Two moving arms in a breaker pole, main and bypass, close onto this stationary conductor. When they open, it must lead the arcs into a stack of steel plates. In mm: x from the pole's left face, u forward from the rail floor, z up from the underside.

- It carries two silver tips, 4 (along x) by 3.4 by 1, centred on u 27.9 at x 17.5 and 5.3. Their tops are at z 52.
- The arms reach back to the tips from a pivot at u 55, z 50.
- The plates stand upright behind, 0.9 apart, from z 21.8 to 38.8. The front one's face is at u 22.35.
- Supply: a 2.8 mm coil wire lying along x, from x 17.5 to 25.1, at u 40.6, z 45.95.
- A 2 mm push rod moves vertically at x 17.5, u 34.6 and must pass freely.
- Chamber walls: x 1.5 and 25.5.
- 40 A continuous. Quantity 180,000 a year.

One copper strip, 1.5 mm thick, serves as contact carrier, arc horn and feed. It is stamped and bent in a progressive die, with inside radii of 1.5 mm.

The current comes in from the front, runs back to the tips and returns forward through the arms. These opposite currents repel, and their field pushes the arc backward, toward the plates. A feed from behind would lose that loop.

Behind the tips the strip turns down as the horn. It is 23.8 mm wide, so it serves both arcs. Its back face is 0.85 mm from the front plate, about the same as the gaps between plates, and it ends at z 17.5, below the stack, so the arc can run past every part of the plates' height.

In front of the tips the strip narrows and moves to the right, to pass the push rod with about 0.9 mm to spare. The neck is 4 mm wide: 6 mm², or 6.6 A/mm² at 40 A. It then turns down, and the coil wire is welded to its back.

The part in build123d (millimetres):

```python
"""Fixed contact. Carries both fixed tips. The current comes from the front, so that its loop through the arm drives the arc into the chute."""

from contextlib import contextmanager
from build123d import *

PITCH = 27
HEIGHT = 110
WALL = 1.5
PLAY = 0.1
FAR = PITCH - WALL
NOSE = 73
SOLENOID = (34.6, 23.5)
COIL_WIRE = 2.8
COIL_R = 6
CHAMBER_X = (WALL + PLAY, FAR - PLAY)
CHAMBER_FRONT = 31.4
TIP = (27.9, 52)
TIP_SIZE = (4, 3.4, 1)
HORN_U = 23.2
HORN_T = 1.5
SILL, FEED_U, FEED_X = TIP[1] - TIP_SIZE[2], SOLENOID[0] + COIL_R + (COIL_WIRE + HORN_T) / 2, 21
HORN = [(HORN_U + HORN_T / 2, 17.5), (HORN_U + HORN_T / 2, SILL - HORN_T / 2), (FEED_U, SILL - HORN_T / 2), (FEED_U, 44.2)]
CUT = Mode.SUBTRACT
SIDE = (Plane((0, 0, 0), x_dir=(0, -1, 0), z_dir=(-1, 0, 0)), Vector(1, 0, 0))  # (u, z), drawn along x
PLAN = (Plane.XY, Vector(0, 0, 1))  # (x, y), drawn along z


@contextmanager
def layer(start, end, taper=0, mode=Mode.ADD, view=SIDE):
    """A sketch at start, extruded to end; it narrows by taper degrees."""
    plane, way = view
    with BuildSketch(Plane(way * start, plane.x_dir, plane.z_dir), mode=Mode.PRIVATE) as sketch:
        yield sketch
    solids = [Solid.extrude(face, way * (end - start)) for face in sketch.sketch.faces()]
    if taper:
        neutral = Plane(way * start, z_dir=way * (end - start))
        solids = [s.draft([f for f in s.faces() if abs(f.normal_at().dot(way)) < 0.5], neutral, taper) for s in solids]
    add(solids, mode=mode)


def poly(*corners, mode=Mode.ADD):
    """A polygon; a third number rounds its corner."""
    face = Face(Wire.make_polygon([c[:2] for c in corners]))
    for a, b, radius in (c for c in corners if len(c) == 3):
        face = face.fillet_2d(radius, [face.vertices().sort_by_distance((a, b, 0))[0]])
    add(face if face.normal_at().Z > 0 else -face, mode=mode)


def strip(path, thickness, radius=None):
    """The edge view of a bent strip."""
    with BuildLine(mode=Mode.PRIVATE) as middle:
        FilletPolyline(*path, radius=(radius or thickness) + thickness / 2)
    for face in trace(middle.edges(), thickness, mode=Mode.PRIVATE).faces():
        add(face if face.normal_at().Z > 0 else -face)


(left, right), y = CHAMBER_X, -CHAMBER_FRONT
with BuildPart() as contact:
    with layer(left, right):
        strip(HORN, HORN_T)
    with layer(0, HEIGHT, mode=CUT, view=PLAN):
        poly((0, y), (FEED_X - 4, y), (FEED_X, y - 4), (FEED_X, -NOSE), (0, -NOSE))
        poly((right + 1, y), (right - 2.7, y), (right + 1, y - 3.7))

result = contact.part
```
